- The leading wiper of a floor scrubber's squeegee. It must let water in under suction, yet hold the vacuum between itself and the rear wiper.
- It lies against the front face of a curved bar, on the hollow side. The bar is 25 mm thick and stands from 13 to 43 mm above the floor; its middle line is 412 mm long to each side and bends on radii of 185 and 150 mm.
- Six M5 screws, 21.5 mm above the floor, at 58, 205 and 350 mm to each side along the middle line. A steel band spreads their grip.
- The suction throat in the bar's middle is 40 × 16 mm with round ends.
- Under the bar, 366 mm to each side along the middle line, a soft round seal of 26 mm diameter fills the gap between the two wipers down to the floor and shuts the suction channel.
- For travel the squeegee tips up 16° about an axis 45 mm above the floor. The wiper's ends lie only 67 to 69 mm behind that axis, and must then clear the floor by 25 mm.
- Wet grit, detergent. 150 a year, plus spares.

Natural rubber resists wet grit well and bends round the bar by hand, so the blade is cut flat from 3 mm sheet, with no mould. It is 43 mm high, from the floor to the bar's top, and about 805 mm long on the hollow side.

Water enters through eight notches in the lower edge, 8 mm wide and 9 high. Together they open about 545 mm², a little less than the throat's 585, so the air is fastest at the floor, where it has to pick up the water.

The ends rise least when the squeegee tips up: uncut, they would clear the floor by only about 20 mm. The last 40 mm of the edge is therefore trimmed on a slant, 7 mm up at the tip, which brings the clearance to about 27 mm. Along the bar's middle line the trim starts 372 mm from the middle, just outside the place where the end seal touches the blade, so it lets no air into the suction channel.

Six holes of 5.5 mm take the screws. With notches on one edge only, this blade can't be turned over when it is worn.

CAD program (FreeCAD, mm):

```python
"""Front blade."""

import math
import FreeCAD as App
import Part
from FreeCAD import Vector

BAR = 25
BAR_TOP = 43
STUD_Z = BAR_TOP / 2  # height of the screws, half way up the blade
BAR_APEX, BAR_SWEEP, BAR_KNEE_X, BAR_TIP_SWEEP, BAR_TIP_L, BAR_R, BAR_KNEE_R = -83, 20.5, 275, 36, 122, 185, 150
BLADE_T = 3
FRONT_SCREWS = (-350, -205, -58, 58, 205, 350)
NOTCHES = (85, 160, 235, 335)
CLEAR = {3: 3.4, 4: 4.5, 5: 5.5, 6: 6.6, 8: 9}
Z = Vector(0, 0, 1)
SIDES = (1, -1)
sin, cos, tan = (lambda a, f=f: f(math.radians(a)) for f in (math.sin, math.cos, math.tan))


def path(corners, radii, close=False):
    """Straights through the corners, each corner rounded by its radius."""
    p, spans, edges = [Vector(c[0], c[1], 0) for c in corners], [], []
    for k, r in enumerate(radii):
        if not r:
            spans.append((p[k], None, p[k]))
            continue
        a, b = (p[k - 1] - p[k]).normalize(), (p[(k + 1) % len(p)] - p[k]).normalize()
        half = a.getAngle(b) / 2
        leg, sag = r / math.tan(half), r / math.sin(half) - r
        spans.append((p[k] + a * leg, p[k] + (a + b).normalize() * sag, p[k] + b * leg))
    for k, (a, middle, b) in enumerate(spans):
        if middle is not None:
            edges.append(Part.Arc(a, middle, b).toShape())
        following = spans[(k + 1) % len(p)][0]
        if (close or k < len(p) - 1) and (following - b).Length > 1e-6:
            edges.append(Part.LineSegment(b, following).toShape())
    return edges


def outline(points):
    """A face from corners (u, v) or (u, v, radius)."""
    return Part.Face(Part.Wire(path(points, [p[2] if len(p) > 2 else 0 for p in points], True)))


def oblong(u0, u1, v0, v1, r=0):
    return outline([(u0, v0, r), (u1, v0, r), (u1, v1, r), (u0, v1, r)])


def beside(points, gap):
    """The run of corners that lies gap to the left of another, which turns left at each corner."""
    p = [Vector(q[0], q[1], 0) for q in points]
    left = [Z.cross(b - a).normalize() for a, b in zip(p, p[1:])]
    moved = [c + (m + n) * (gap / (1 + m.dot(n))) for c, m, n in zip(p, [left[0], *left], [*left, left[-1]])]
    return [(c.x, c.y, q[2] - gap if q[2] else 0) for c, q in zip(moved, points)]


def ribbon(points, near, far):
    return outline(beside(points, near) + beside(points, far)[::-1])


def prism(face, place, a, b):
    """Extrudes from a to b along the z of a place."""
    solid = face.translated(Vector(0, 0, a)).extrude(Vector(0, 0, b - a))
    return solid.transformed(place.toMatrix())


def drill(d, places, depth, above=0):
    """Holes that go in along -z of each place."""
    hole = Part.makeCylinder(d / 2, depth + above, Vector(0, 0, -depth))
    return [hole.transformed(place.toMatrix()) for place in places]


BAR_KNEE = (BAR_KNEE_X, BAR_APEX + BAR_KNEE_X * tan(BAR_SWEEP))
BAR_TIP = (BAR_KNEE[0] + BAR_TIP_L * cos(BAR_TIP_SWEEP), BAR_KNEE[1] + BAR_TIP_L * sin(BAR_TIP_SWEEP))
BAR_LINE = [(-BAR_TIP[0], BAR_TIP[1], 0), (-BAR_KNEE[0], BAR_KNEE[1], BAR_KNEE_R), (0, BAR_APEX, BAR_R), (*BAR_KNEE, BAR_KNEE_R), (*BAR_TIP, 0)]
BAR_PATH = path(BAR_LINE, [p[2] for p in BAR_LINE])
BAR_HALF = sum(e.Length for e in BAR_PATH) / 2


def bar_spot(s):
    """The point and the direction of the bar at a length s from its middle."""
    s += BAR_HALF
    for edge in BAR_PATH:
        if s <= edge.Length + 1e-6:
            break
        s -= edge.Length
    u = edge.FirstParameter + (edge.LastParameter - edge.FirstParameter) * s / edge.Length
    return edge.valueAt(u), edge.tangentAt(u)


def bar_face(stations, z=STUD_Z):
    """Places on the bar's front face."""
    places = []
    for s in stations:
        point, along = bar_spot(s)
        w = Z.cross(along)
        places.append(App.Placement(point + w * (BAR / 2) + Z * z, App.Rotation(Z.cross(w), Z, w, "ZXY")))
    return places


blade = ribbon(BAR_LINE, BAR / 2, BAR / 2 + BLADE_T).extrude(Vector(0, 0, BAR_TOP))
cuts = drill(CLEAR[5], bar_face(FRONT_SCREWS), 1, 5)
for place in bar_face([s * a for s in SIDES for a in NOTCHES], 0):  # notches let the water in
    cuts.append(prism(oblong(-4, 4, -9, 9, 3), place, -1, 5))
for s in SIDES:  # the tips rise least, and are trimmed to clear the floor by 25
    cuts.append(prism(outline([(s * 40, 0), (-s * 4, 8), (-s * 4, 0)]), bar_face([s * BAR_HALF], 0)[0], -1, 5))

result = blade.cut(cuts)
Part.show(result)
```
